To free a 6 mm air tube from its fitting, the user presses this part with a finger. It slides in a fixed brass sleeve 3.7 mm long. From the sleeve's inner end, the bore is 8.1 mm for the first 1.3 mm and 7.4 mm from there to the outer face, which is 10.2 mm across. Just beyond the inner end sit six spring teeth that lean inward and grip the tube; with a tube in, they stand about 0.7 mm beyond that end where they are 6.7 mm across, let go when pushed in any further, and push back when released. The part goes in from outside, after the sleeve, and must not fall out or get lost, with or without a tube. It should be easy to see. Indoor use, up to 60 °C; 40,000 a year.

It must pass a 7.4 mm bore and then stay behind it, so its sleeve carries an 8 mm barb and is slit into six fingers. Each finger bends in by 0.3 mm on the way through and springs out in the 8.1 mm room. Once a tube is in, the fingers can't bend far enough to come out. Nylon (PA6) takes that bending, and blue makes the part easy to find.

The button stands 0.8 mm off the sleeve, which is its travel: 0.5 mm to free the tube and 0.3 mm to spare. The inner end tapers to a 6.7 mm nose that meets the teeth close to the tube. At rest the nose stands 0.2 mm out of the sleeve's inner end, so it reaches them after 0.5 mm.

The button is oval, 11.4 by 9.8 mm, so its ends overhang the 10.2 mm sleeve and give a fingertip something to press. It is moulded lying on its side, with a slide from each end for the slits and the bore.

CAD program (CadQuery, mm):

```python
"""Release ring. Oval button on a slit sleeve; its nose lifts the teeth off the tube with 0.3 of its travel to spare."""

import cadquery as cq

EDGE = 0.4
TUBE_BORE = 6.2
ELBOW_L = 12
BACK_AT = 6.8
BACK_L = 1.8
GRAB_ROOM = 0.3
SLEEVE_D = 8.9
SLEEVE_ROOM_L = 1.3
SLEEVE_RIM_L = 0.6
BUTTON_LONG, BUTTON_WIDE, BUTTON_T, BUTTON_TRAVEL = 11.4, 9.8, 1.4, 0.8
RELEASE_BORE, RELEASE_D, RELEASE_BARB_D, FINGERS, SLIT_W = 6.1, 7.2, 8, 6, 1
RELEASE_NOSE_D, RELEASE_NOSE_AT, RELEASE_NOSE_L = 6.7, -0.2, 0.7
GRAB_AT = BACK_AT + BACK_L
SLEEVE_AT = GRAB_AT + GRAB_ROOM
SLEEVE_L = ELBOW_L + SLEEVE_RIM_L - SLEEVE_AT


def half_section(*corners):
    """The face to revolve, from its corners as (diameter, length)."""
    return cq.Workplane("XZ").polyline([(d / 2, z) for d, z in corners]).close()


def slits(fingers, start, end):
    """The blades that part a sleeve into fingers."""
    blade = (
        cq.Workplane("XY")
        .workplane(offset=start)
        .rect(SLEEVE_D, SLIT_W)
        .extrude(end - start)
    )
    blades = blade
    for i in range(1, fingers // 2):
        blades = blades.union(blade.rotate((0, 0, 0), (0, 0, 1), i * 360 / fingers))
    return blades


barb, button = SLEEVE_ROOM_L, SLEEVE_L + BUTTON_TRAVEL
sleeve = half_section(
    (TUBE_BORE, RELEASE_NOSE_AT), (RELEASE_NOSE_D, RELEASE_NOSE_AT), (RELEASE_D, RELEASE_NOSE_AT + RELEASE_NOSE_L),
    (RELEASE_BARB_D, barb - EDGE / 2), (RELEASE_BARB_D, barb), (RELEASE_D, barb), (RELEASE_D, button), (0, button),
    (0, barb), (RELEASE_BORE, barb)).revolve(360, (0, 0, 0), (0, 1, 0))

ring = (
    cq.Workplane("XY")
    .workplane(offset=button)
    .ellipse(BUTTON_LONG / 2, BUTTON_WIDE / 2)
    .extrude(BUTTON_T)
    .edges(">Z")
    .fillet(EDGE)
    .union(sleeve)
    .faces(">Z")
    .workplane(origin=(0, 0, button + BUTTON_T))
    .cskHole(RELEASE_BORE, TUBE_BORE + 2 * EDGE, 90)
    .cut(slits(FINGERS, RELEASE_NOSE_AT, button))
)

result = ring
```
